Between a gantry foot and the 10 mm plate that carries its travel gearmotor there is a gap of 20 mm, and this part fills it so that the pinion comes down to its rack. From the middle of the screw pattern on the foot's underside, four M8 screws sit at 25 mm either side across the travel and 16 mm either way along it; the rail saddles leave 59 mm on one side and 82 mm on the other, where the body of a shock absorber also runs along the travel from 55 mm out, and the gearhead begins 79 mm behind. The pinion, 114 mm behind and 46 mm below the datum, pushes with up to 2,250 N along the travel, 870 N sideways and 800 N up or down, the foot's 10 mm holes let the drive shift to set the backlash, and 80 pieces are needed a year.

This is a block in compression under four screws, so I saw it from 20 mm S235 flat bar. The bar's own thickness gives the height, and only the holes are drilled, in a jig.

The pinion's push and its helical thrust try to nod the drive with 2,250 N x 0.046 m + 800 N x 0.114 m = 195 N m. Over the 32 mm between the screw rows that is 6.1 kN, or 3 kN a screw, which M8 carries easily. I make the block 80 x 60 mm, so that steel reaches 15 and 14 mm past the hole centres and the plate has a broad face to bear on. It stays clear of both saddles and the gearhead, and passes the shock absorber by 15 mm.

The holes are 9 mm. The block then follows the screws as they shift in the foot's wider holes.

The part in FreeCAD (millimetres):

```python
"""Drive spacer."""

import FreeCAD as App
import Part
from FreeCAD import Vector

DRIVE_SPACER = (80, 60, 20)
DRIVE_SCREWS = (50, 32)
CLEARANCE = {3: 3.4, 4: 4.5, 5: 5.5, 6: 6.6, 8: 9, 10: 11, 12: 13.5}


def grid(dx, dy):
    return [(i * dx / 2, j * dy / 2) for i in (-1, 1) for j in (-1, 1)]


def drilled(shape, spots, d, depth):
    return shape.cut([Part.makeCylinder(d / 2, depth, Vector(x, y, -depth)) for x, y in spots])


length, width, height = DRIVE_SPACER
spacer = Part.makeBox(length, width, height, Vector(-length / 2, -width / 2, -height))
spacer = drilled(spacer, grid(*DRIVE_SCREWS), CLEARANCE[8], height)

result = spacer
Part.show(result)
```
